Four battery cells, each 66 mm across and 1 kg, stand on this base and are lifted with it as one pack; six packs ring the axis of a round hull, 60° apart, so 600 bases are needed a year. Measured from that axis, with x along the pack's middle, the cells stand at (190, ±34.5) and (238, ±83) mm. A 12 mm lifting bolt passes through at x = 214; its retaining clip, 18.5 mm across, sits 2 to 3.1 mm above the steel shelf on which the base rests. Two 10 mm pins rise from the shelf at (256, ±30). The hull's wall is at 292 mm radius. A jerk in lifting puts about 100 N on the clip, and a foam pad that is squeezed between the cells and the pack's cover adds up to 300 N. The air may be damp.

Plywood insulates the cells from the steel shelf, is light, and is quickly milled at 600 a year. It is milled underside up, so that outline, holes and recess come from one set-up.

The outline follows the four cells with a 4 mm margin. At its outer corners it reaches 289 mm radius, 3 mm short of the hull.

A 22 mm recess, 4.5 mm deep, hides the clip so that the base lies flat on the shelf. Of the 9 mm thickness, 4.5 mm remain above the clip. In lifting, with the foam pad's full push, they shear at 400 N / (π × 18.5 × 4.5 mm²) = 1.5 MPa, which plywood bears.

The bolt's hole is 13 mm. The pin holes are 11 mm, which gives the pack 0.5 mm all round to find its place even when the wood has swollen.

The part in CadQuery (millimetres):

```python
"""Battery floor, drawn underside up, as it is milled: the recess for the bolt's clip is in the top face, and the cells stand on the face at z = 0."""

import cadquery as cq

CLEAR = {2: 2.4, 3: 3.4, 4: 4.5, 5: 5.5, 6: 6.6, 8: 9, 10: 10.5, 12: 13}
EDGE = 0.5  # play all round each pin
CELL_D = 66
PACK_CELLS = [(238, -83), (190, -34.5), (190, 34.5), (238, 83)]
FLOOR_T = 9
FLOOR_MARGIN = 4
PACK_INNER_R = 152
STUD_D = 12
STUD_R = sum(x for x, _ in PACK_CELLS) / len(PACK_CELLS)
RECESS_D = 22
RECESS = 4.5
GUIDE_PIN_D = 10
GUIDE_PINS = [(256, -30), (256, 30)]


def pack_plate(margin, thickness):
    return (
        cq.Workplane("XY")
        .polyline(PACK_CELLS[::-1])
        .close()
        .offset2D(CELL_D / 2 + margin)
        .extrude(thickness)
        .cut(cq.Workplane("XY").circle(PACK_INNER_R).extrude(thickness))
    )


result = (
    pack_plate(FLOOR_MARGIN, FLOOR_T)
    .faces(">Z")
    .workplane(origin=(0, 0, 0))
    .pushPoints([(STUD_R, 0)])
    .cboreHole(CLEAR[STUD_D], RECESS_D, RECESS)
    .faces(">Z")
    .workplane(origin=(0, 0, 0))
    .pushPoints(GUIDE_PINS)
    .hole(GUIDE_PIN_D + 2 * EDGE)
)
```
